Five figure drums turn freely on this axle, while a gear at one end drives it. Positions are from the middle of the counter's case.

Two plastic bushes, 4.05 mm bore, sit in the sides. Their inner ends are at ±37.75 and their outer flange faces at ±40.75. The drums, 4.1 mm bore, fill −31.95 to +37. A small drive wheel fills −36.3 to −32, and the driving gear −51.5 to −41.3. Both have D-shaped bores with the flat 1.5 mm from the centre. The axle must stay put endways within 0.1 mm each way, located at the + bush alone, and must keep the gear, wheel and drums in place.

Zeroing presses on all five drums at once, up to 72 N in total. It runs dry at up to 80 r/min. The case is assembled by hand, with the axle pushed in from the + side. 5,000 a year.

The bushes fix the diameter at 4 mm, so I check that it is stiff enough. With 72 N spread over 75.5 mm, the bending moment is 72 × 75.5 / 8 = 680 N mm. On 6.3 mm³ that is 108 MPa, and the middle sags about 0.15 mm. Free-cutting steel takes this well and turns quickly.

The axle is 96.5 mm long. One flat, 0.5 mm deep, runs from the gear end to −32 mm and keys both the gear and the drive wheel.

Four grooves, 3.2 mm in diameter and 0.65 mm wide, take standard clips. Two stand either side of the + bush, so that bush alone locates the axle. Each clip is 0.6 mm thick and can shift 0.025 mm either way in its groove. Set 0.1 mm from the bush, the clips would let the axle move 0.125 mm each way, 0.025 mm too much. I therefore set them 0.05 mm from the bush, which leaves 0.075 mm each way. One keeps the drive wheel in place and one the gear. With one diameter throughout, the axle slides in from the + side through bushes, drums and drive wheel, and the gear goes on last. Both ends are chamfered.

CAD program (build123d, mm):

```python
"""Counter axle."""

from build123d import *

BORE = 10
DRUMS = 5
CASE = 40
AXLE_D = 4
AXLE_FLAT = 1.5
CLIP_D = 3.2
CLIP_T = 0.6
CLIP_GROOVE = 0.65
BUSH_L = 3
BUSH_T = 0.75
END_PLAY = 0.1  # from a clip to the drive wheel; it also sets where the drums end
BUSH_PLAY = 0.05  # from a clip to each end of the one bush that locates the axle; the clip's shift in its groove adds 0.025
COUNTER_X = -51.5
AXLE_X0, AXLE_X1, STACK_END = -53.5, 43, CASE + BUSH_T - BUSH_L - END_PLAY - CLIP_T
DRUM_PITCH = 13.8
DRUM_GAP = 0.05
DRUM_X = [STACK_END - (DRUMS - i) * DRUM_PITCH for i in range(DRUMS)]
DRIVER_L = 4.3
DRIVER_X = DRUM_X[0] - DRUM_GAP - DRIVER_L
AXLE_CLIPS = [COUNTER_X - CLIP_T, DRIVER_X - END_PLAY - CLIP_T, CASE + BUSH_T - BUSH_L - BUSH_PLAY - CLIP_T, CASE + BUSH_T + BUSH_PLAY]
UP = (Align.CENTER, Align.CENTER, Align.MIN)


def flat(height, start, end):
    """What is milled off a shaft to leave a flat on +x."""
    return Solid.make_box(BORE, BORE, end - start, Plane((height, -BORE / 2, start)))


def grooved_rod(d, start, end, edge, groove_d, groove_w, middles):
    with BuildPart() as rod:
        with Locations((0, 0, start)):
            Cylinder(d / 2, end - start, align=UP)
        chamfer(rod.edges().filter_by(GeomType.CIRCLE), edge)
        with Locations(*[(0, 0, z) for z in middles]):
            Cylinder(d, groove_w, mode=Mode.SUBTRACT)
            Cylinder(groove_d / 2, groove_w)
    return rod.part


with BuildPart() as axle:
    add(grooved_rod(AXLE_D, AXLE_X0, AXLE_X1, 0.3, CLIP_D, CLIP_GROOVE, [x + CLIP_T / 2 for x in AXLE_CLIPS]))
    add(flat(AXLE_FLAT, AXLE_X0, DRIVER_X + DRIVER_L), mode=Mode.SUBTRACT)

result = axle.part
```
